In each of a machine's two link joints an M8 bolt clamps a pair of links, with their washers, against the ends of this sleeve, while a lever or lug 12 mm across its faces swings on it. The swinging piece has plastic bushes of 12 mm nominal bore, which close by up to 0.06 mm when pressed in and bear on at least 10 mm of length. The joint must turn freely with the bolt fully tight and have 0.8 mm of end play; it carries 350 N in work and 1.36 kN against the end stop, runs dry, is washed daily, and 2,000 sleeves are needed a year.

The bolt has to be tight and the joint free, so the sleeve takes the clamping and its length alone sets the play: 12 mm plus 0.8 mm makes 12.8 mm. Neither the washers nor the fitter's torque changes that.

Outside it is 11.85 mm. Of the 0.15 mm under the nominal bore, a little over half is left once the bushes have closed. Taking the play off the sleeve lets the bushes be stock ones. The bore of 8.3 mm clears the bolt and leaves a wall of almost 1.8 mm.

It is turned from 304 and passivated, because it runs wet and without grease. At the end stop the bushes see 1,360 / (11.85 x 10) = 11.5 MPa, and about 3 MPa in work. Chamfers of 0.2 mm outside keep the edges from cutting the plastic as the sleeve goes in.

CAD program (FreeCAD, mm):

```python
"""Link sleeve. Its length alone sets the joint's end play, however thick the washers and however tight the bolt."""

import FreeCAD as App
import Part
from FreeCAD import Vector

SEAM = 0.2
M8_HOLE = 8.3
BLOCK_T = 12
JOURNAL_PLAY = 0.15  # half of it is left when the bushes are pressed in
JOURNAL_D = 12
JOURNAL_L = BLOCK_T + 0.8  # the lug, or the lever with its two flanges, and end play
outside = JOURNAL_D - JOURNAL_PLAY
length = JOURNAL_L

sleeve = Part.makeCylinder(outside / 2, length)
rims = [e for e in sleeve.Edges if isinstance(e.Curve, Part.Circle)]
sleeve = sleeve.makeChamfer(SEAM, rims)

bore = Part.makeCylinder(M8_HOLE / 2, length + 2, Vector(0, 0, -1))
result = sleeve.cut(bore)

Part.show(result)
```
